Please design the link between the welding head's optics body and the round hub that carries it on the robot's last axis. The origin is that axis on the hub's front face; x points toward the weld, y across the beam.

- Hub: face Ø144 with a Ø84 bore. M8 threads at x ±15, y ±62; 6 mm dowels at x 0, y ±62.
- Optics body: 90 mm square, lying along x and centred on y 0, from x −120 to 40. Its side takes M8 screws at x −72 and 12, y ±24, and has 6 mm dowels at x −72 and 12, y 0.
- On the weld side, cables rise past the hub from x 77 outward. The cable of the collision sensor behind the hub comes out through the hub's bore, on that side too.

The load is the head, about 15 kg, centred 65 mm ahead of the hub's face. The head comes off as a unit and must return to the same tool point. 150 a year.

The two screw patterns sit 30 mm off each other along the beam, so a flat plate bridges them, milled from 6061-T6. It tapers from the hub's wide pattern to the body's narrow one, 114 × 146 mm over all, and ends at x 26, well short of the cables, so that 16 mm of the hub's bore stays open for the sensor's cable.

The order of screwing decides the thickness. The plate is first screwed to the optics body from the hub's side, so the two M8 heads at x −72, which reach under the hub's rim, must vanish, and the two over its bore are sunk alike: counterbores 9 mm deep hide 8 mm heads and leave 11 mm under them, 20 mm in all. The hub's screws then go in from the front at y ±62, where they pass beside the 90 mm body. Four reamed 6 mm holes locate both joints.

The model, in CadQuery:

```python
"""Head plate. It is drawn in the welding head's frame: the brief's origin lies at (-190, 115, 0), its x is x here, its y runs along -z, and the plate's thickness runs from the hub's face along +y.
The arm's lengths and angles only place that frame on the robot, and do not shape the plate."""

import math
import cadquery as cq

MOUNT_X = -190  # where axis 6 meets the welding head
CLEARANCE = 9  # M8
COUNTERBORE = 15


def corners(w, h):
    return (w / 2, h / 2), (-w / 2, h / 2), (-w / 2, -h / 2), (w / 2, -h / 2)


def tangents(circles):
    """The straights of a band laid anticlockwise round the circles (x, y, r)."""
    for (x0, y0, r0), (x1, y1, r1) in zip(circles, [*circles[1:], circles[0]]):
        out = math.atan2(y1 - y0, x1 - x0) - math.acos((r0 - r1) / math.hypot(x1 - x0, y1 - y0))
        yield (x0 + r0 * math.cos(out), y0 + r0 * math.sin(out)), (x1 + r1 * math.cos(out), y1 + r1 * math.sin(out))


def band(plane, circles):
    """The sketch that such a band encloses."""
    straights = list(tangents(circles))
    sketch = plane.moveTo(*straights[0][0])
    for (_, b), (c, _) in zip(straights, straights[1:] + straights[:1]):
        sketch = sketch.lineTo(*b).tangentArcPoint(c, relative=False)
    return sketch.close()


SENSOR_T = 45
HUB_L = 70
HEAD_PLATE_T = 20
HUB_Y = SENSOR_T + HUB_L
HUB_FRONT = cq.Workplane("XZ", origin=(MOUNT_X, HUB_Y, 0))
HEAD_PLATE = ((15, 62, 11), (-15, 62, 11), (-76, 26, 12), (-76, -26, 12), (-15, -62, 11), (15, -62, 11))
BODY_SCREWS_X = (-262, -178)
BODY_SCREWS = [(x - MOUNT_X, z) for x in BODY_SCREWS_X for z in (-24, 24)]
BODY_GRIP = 11
PIN_D = 6
PIN_DEPTH = 16 / 2 + 0.5
PIN_TIP = 140  # the drill's angle

# Plate with its screw holes, the body's screws sunk from the hub's side
result = (
    band(HUB_FRONT, HEAD_PLATE)
    .extrude(-HEAD_PLATE_T)
    .pushPoints(corners(30, 124))
    .hole(CLEARANCE)
    .pushPoints(BODY_SCREWS)
    .cboreHole(CLEARANCE, COUNTERBORE, HEAD_PLATE_T - BODY_GRIP)
)

# Blind dowel holes: the hub's from one face, the body's from the other
r = PIN_D / 2
point = r / math.tan(math.radians(PIN_TIP / 2))
pin_hole = (
    cq.Workplane("XY")
    .polyline([(0, 0), (r, 0), (r, PIN_DEPTH), (0, PIN_DEPTH + point)])
    .close()
    .revolve(360, (0, 0, 0), (0, 1, 0))
)
for z in (-62, 62):
    result = result.cut(pin_hole.translate((MOUNT_X, HUB_Y, z)))
for x in BODY_SCREWS_X:
    result = result.cut(pin_hole.mirror("XZ").translate((x, HUB_Y + HEAD_PLATE_T, 0)))
```
